The foot of a child's leg orthosis tilts on a fixed journal, which is this piece. It stands on the flat outer face of the shank, at an M10 thread whose screw clamps it with about 20 kN; the foot's hub, with two lined bushes of 16 mm bore, 12 mm long, measures 40.1 mm over their flanges and must start 3 mm from that face. The child's 600 N acts 78 mm inboard of the face, so the journal is bent hard while the foot rocks through 13°. Used in dry rooms, 600 a year.

Bending and the screw's clamping decide the material. Taking the bushes' centres as 27 mm apart, the outer one pushes back with about 1.94 kN, so the journal sees 52 N m at the inner one. A 16 mm tube with a 10.2 mm bore has a section modulus of 336 mm³, which gives 156 MPa. The screw's 20 kN on the tube's 119 mm² adds 168 MPa of compression, so the compressed side sees about 324 MPa. Heat-treated 42CrMo4, which yields at 750 MPa or more in this size, carries that easily and makes a hard-wearing journal.

It is turned in one piece with a flange, 26 across and 3 thick. The flange sets the hub's 3 mm distance and gives the clamped joint a wide foot: at 20 kN it resists about 75 N m before it lifts, against 47 N m from the load.

The length is 43.5 mm, 0.4 more than flange and hub together, so the screw clamps the sleeve and the foot stays free. The journal is 15.96 mm for a running fit, and is left bare when the rest is zinc plated.

The model, in build123d:

```python
"""Ankle sleeve. An M10 screw draws its flange against the shank's outer face, and the foot turns on it."""

from build123d import *

PITCH = {3: 0.5, 4: 0.7, 5: 0.8, 6: 1.0, 8: 1.25, 10: 1.5, 12: 1.75}
ANKLE_D = 16
ANKLE_SLEEVE_L = 43.5
ANKLE_FLANGE = (26, 3)


def outline(corners):
    """A flat outline through corners (x, y) or (x, y, radius)."""
    with BuildSketch() as shape:
        Polygon(*[c[:2] for c in corners], align=None)
        for x, y, r in (c for c in corners if len(c) == 3):
            fillet(shape.vertices().sort_by_distance((x, y, 0))[0], r)
    face = shape.sketch.face()
    return face if face.normal_at().Z > 0 else -face


def turn(profile):
    """Revolves a profile of (radius, z) about z."""
    revolve(Plane.XZ * outline(profile), Axis.Z)


def rod(d, start, way, length, mode=Mode.ADD):
    with Locations(Plane(origin=start, z_dir=way)):
        Cylinder(d / 2, length, align=(Align.CENTER, Align.CENTER, Align.MIN), mode=mode)


def drill(holes):
    """Cuts a list of holes. Threads are drawn at their major diameter; a blind one has its pilot and drill point below it."""
    for hole in holes:
        at, along = Vector(hole.at), Vector(hole.along).normalized()
        rod(hole.d, at - along * 2, along, hole.depth + 2 + (hole.kind != "blind tap"), Mode.SUBTRACT)
        if hole.kind == "blind tap":
            core, deep = hole.d - PITCH[hole.d], hole.depth + 3 * PITCH[hole.d]
            rod(core, at, along, deep, Mode.SUBTRACT)
            with Locations(Plane(origin=at + along * deep, z_dir=along)):
                Cone(core / 2, 0, 0.15 * 2 * core, align=(Align.CENTER, Align.CENTER, Align.MIN), mode=Mode.SUBTRACT)


ANKLE_SLEEVE = [(5.1, 0), (ANKLE_FLANGE[0] / 2, 0), (ANKLE_FLANGE[0] / 2, ANKLE_FLANGE[1]), (ANKLE_D / 2 - 0.02, ANKLE_FLANGE[1]),
                (ANKLE_D / 2 - 0.02, ANKLE_SLEEVE_L - 0.3), (ANKLE_D / 2 - 0.3, ANKLE_SLEEVE_L), (5.1, ANKLE_SLEEVE_L)]
profile = ANKLE_SLEEVE
holes = ()

with BuildPart() as part:
    turn(profile)
    drill(holes)

result = part.part
```
